Under the mat of a delivery robot's lowest tray is the opening to its battery and fuses. Design the lid. Positions are from the robot's middle line and drive axle, y forward.

- Opening: 212 wide, from y = 86 to -190, with a 2.5 mm kerb round it.
- The lid lies in a pocket 293 wide, from y = 100.5 to -204.5, with 13.5 mm corners. Its top is level with the tray floor around it.
- M4 threads wait at x ±125 and y = 70, -45 and -160, each under a hollow spacer, 11.6 mm across, on which the lid rests.
- A 2 mm soft mat covers lid and floor, and must lie flat.
- The tray carries 10 kg, possibly all on the lid's middle.
- A foam strip, 10 wide, seals against the pocket's edge.
- Spilled drinks and daily wiping are normal. 1,500 a year.

The mat decides the top: nothing may stand up from it. I use a flat plate with six countersunk holes, 4.5 mm through and 9 mm across the cone, so the screw heads sink flush.

It is laser cut from 4 mm 5052 aluminium, which stands up to spills without paint. The thickness leaves 1.75 mm of straight hole under each countersink. With 10 kg in a line along the middle and 250 mm between the screw rows, the sag is 98 x 250³ / (48 x 70,000 x 1,621) = 0.28 mm, which the foam follows.

The plate is 292 x 304 mm with 13 mm corners, half a millimetre clear of its pocket all round. It reaches well past the opening, so the foam can lie at the very edge, outside the screws. A spill then stops in the visible seam and can be wiped off before the lid is lifted.

CAD program (OpenSCAD, mm):

```openscad
// Service lid.

$fn = 96;
eps = 0.01;

clear_m4 = 4.5;  // clearance hole, ISO 273 medium
head_d = 9;      // countersink, 90 degrees

lid_half = 146;
lid_rear = -204;
lid_front = 100;
lid_r = 13;
lid_t = 4;
lid_screw_ys = [70, -45, -160];
frame_x = 125;
lid_screws = [for (x = [-frame_x, frame_x], y = lid_screw_ys) [x, y]];

module plan() {
    translate([0, (lid_rear + lid_front) / 2])
        offset(r = lid_r)
            square([2 * (lid_half - lid_r), lid_front - lid_rear - 2 * lid_r], center = true);
}

// Countersunk through hole, head at z = 0
module screw_hole() {
    sink = (head_d - clear_m4) / 2;
    translate([0, 0, -lid_t - eps])
        cylinder(d = clear_m4, h = lid_t + 2 * eps);
    translate([0, 0, -sink])
        cylinder(r1 = clear_m4 / 2, r2 = head_d / 2 + eps, h = sink + eps);
}

difference() {
    translate([0, 0, -lid_t])
        linear_extrude(lid_t)
            plan();
    for (pos = lid_screws)
        translate(pos)
            screw_hole();
}
```
